- Holds a 20.5 kg battery down in a boat that slams at 3 g.
- Datum: the tray's upper face, under the battery's middle.
- Battery: 167 mm wide, 350 long, standing on a 4 mm mat. With a soft pad on it, squeezed to 4 mm, the stack is 187 high.
- Terminals stand 145 mm from the middle toward each end, and must stay clear.
- The tray has an M6 thread 110 mm out on each side. Its edges limit the room to 130 mm each side.
- Stops on the tray already hold the battery lengthwise.
- Damp, ventilated engine bay. The battery is changed every few years.
- Two per boat, 20 a year.

The strap has to hold 20.5 x 9.81 x 3 = 600 N and come off with two screws. A hat shape over the battery's middle does that and stays well away from the terminals.

It is bent from 3 x 50 mm 5052 flat bar, so only the length is cut, and both holes are drilled in a jig. Inside it is 171 mm wide, 2 mm clear of the battery on each side, and 187 high, so the pad takes up the battery's tolerance.

Its top carries the load over 171 mm. With the corners taking their share, about 8 N m remain at the middle, or 105 MPa on a section of 75 mm³. At the foot each screw pulls 300 N, 22 mm outside the leg: 86 MPa. Both are within what H32 stands, about 160, and no weld softens it. At 2 mm the top would reach some 235 MPa and bend.

The feet are 36 mm long and end 124.5 mm out, inside the tray.

The part in build123d (millimetres):

```python
"""Battery strap."""

from math import radians, sqrt, tan
from build123d import *

T_BOTTOM = 4
T_SIDE = 3
T_SKIN = 2.5
BEND_R = {T_SKIN: 3, T_SIDE: 4, T_BOTTOM: 5}
CLEAR = {3: 3.4, 4: 4.5, 5: 5.5, 6: 6.6, 8: 9, 10: 11, 16: 17.5}
GASKET = 4
BATTERY = (167, 350, 179)
MAT_T = 4
STRAP_W = 50
STRAP_FOOT = 36
BATTERY_PLAY = 2
X = Vector(1, 0, 0)
Z = Vector(0, 0, 1)


def tand(angle):
    return tan(radians(angle))


def level(z):
    return Plane.XY.offset(z)


def facing(a, b, c, outward):
    """The plane through three points, with its own x from a to b."""
    normal = (b - a).cross(c - a)
    return Plane(a, x_dir=b - a, z_dir=normal if normal.dot(outward) > 0 else -normal)


def stbd(p):
    return Vector(-p.X, p.Y, p.Z)


def both(port):
    """A port half outline or pattern, and its starboard half after it."""
    return [*port, *(stbd(p) if isinstance(p, Vector) else (-p[0], p[1]) for p in reversed(port))]


def spots(plane, points, z=0, turn=Rot()):
    return [plane.location * Pos(x, y, z) * turn for x, y in points]


def clipped(corners, origin, way):
    """What lies of a polygon beyond origin, along way."""
    kept = []
    for a, b in zip(corners, [*corners[1:], corners[0]]):
        da, db = (a - origin).dot(way), (b - origin).dot(way)
        if da >= -1e-6:
            kept.append(a)
        if min(da, db) < -1e-6 and max(da, db) > 1e-6:
            kept.append(a + (b - a) * (da / (da - db)))
    return kept


def folded(t, *facets, radius=None):
    """A folded sheet. Each facet is (corners, outward) or (corners, outward, parent); its first two corners lie on the bend to its parent, the facet before unless named."""
    radius = radius or BEND_R[t]
    normals = [facing(*f[0][:3], f[1]).z_dir for f in facets]
    outlines, bends, faces = [list(f[0]) for f in facets], [], []
    for k, facet in list(enumerate(facets))[1:]:
        parent, (a, b) = facet[2] if len(facet) > 2 else k - 1, facet[0][:2]
        along, ways = (b - a).normalized(), []
        for i in (parent, k):
            way = normals[i].cross(along)
            ways.append(way if sum((p - a).dot(way) for p in facets[i][0]) > 0 else -way)
        reach = radius if ways[1].dot(normals[parent]) < 0 else radius + t
        setback = reach * tand(normals[parent].get_angle(normals[k]) / 2)
        for i, way in zip((parent, k), ways):
            outlines[i] = clipped(outlines[i], a + way * setback, way)
        bends.append((parent, k, a, along, ways, reach, setback))
    for parent, k, a, along, ways, reach, setback in bends:
        starts, spans = [a + way * setback for way in ways], []
        for i, start, way in zip((parent, k), starts, ways):
            on_bend = [(p - a).dot(along) for p in outlines[i] if abs((p - start).dot(way)) < 1e-5]
            spans.append([min(on_bend), max(on_bend)])
        for end, inner in enumerate((max, min)):  # a flange narrower than its parent ends square
            if abs(spans[0][end] - spans[1][end]) > 5 * t:
                spans[0][end] = spans[1][end] = inner(spans[0][end], spans[1][end])
        inward = (ways[0] + ways[1]).normalized()
        crown = a + inward * (sqrt(reach**2 + setback**2) - reach)
        low, high = min(s[0] for s in spans) - t, max(s[1] for s in spans) + t
        face = Face.extrude(Edge.make_three_point_arc(*(p + along * low for p in (starts[0], crown, starts[1]))), along * (high - low))
        for end, way in enumerate((along, -along)):
            p, q = (start + along * span[end] for start, span in zip(starts, spans))
            face = face.split(facing(p, q, p + inward, way)).faces()[0]
        faces.append(face)
    faces = [Face(Wire.make_polygon(outline)) for outline in outlines] + faces
    shell = Shell(faces)
    first = min(shell.faces(), key=lambda f: (f.center() - faces[0].center()).length)
    return Solid.thicken(shell, t if first.normal_at().dot(normals[0]) > 0 else -t)


def pierce(diameter, places, depth=12):
    """Holes through the wall at each place of the part at hand."""
    with Locations(*places):
        Cylinder(diameter / 2, 2 * depth, mode=Mode.SUBTRACT)


STRAP_X = BATTERY[0] / 2 + BATTERY_PLAY
STRAP_H = MAT_T + BATTERY[2] + GASKET
STRAP_HOLES = both([(STRAP_X + T_SIDE + STRAP_FOOT * 0.6, 0)])

line = lambda x, z: [Vector(x, j * STRAP_W / 2, z) for j in (1, -1)]
top, root, toe = line(STRAP_X, STRAP_H), line(STRAP_X, 0), line(STRAP_X + T_SIDE + STRAP_FOOT, 0)
leg, foot = [*top, *root[::-1]], [*root, *toe[::-1]]
with BuildPart() as strap:
    add(folded(T_SIDE, (both(top), Z), (leg, X, 0), (foot, Z), ([*map(stbd, leg)], -X, 0), ([*map(stbd, foot)], Z)))
    pierce(CLEAR[6], spots(level(0), STRAP_HOLES))

result = strap.part
```
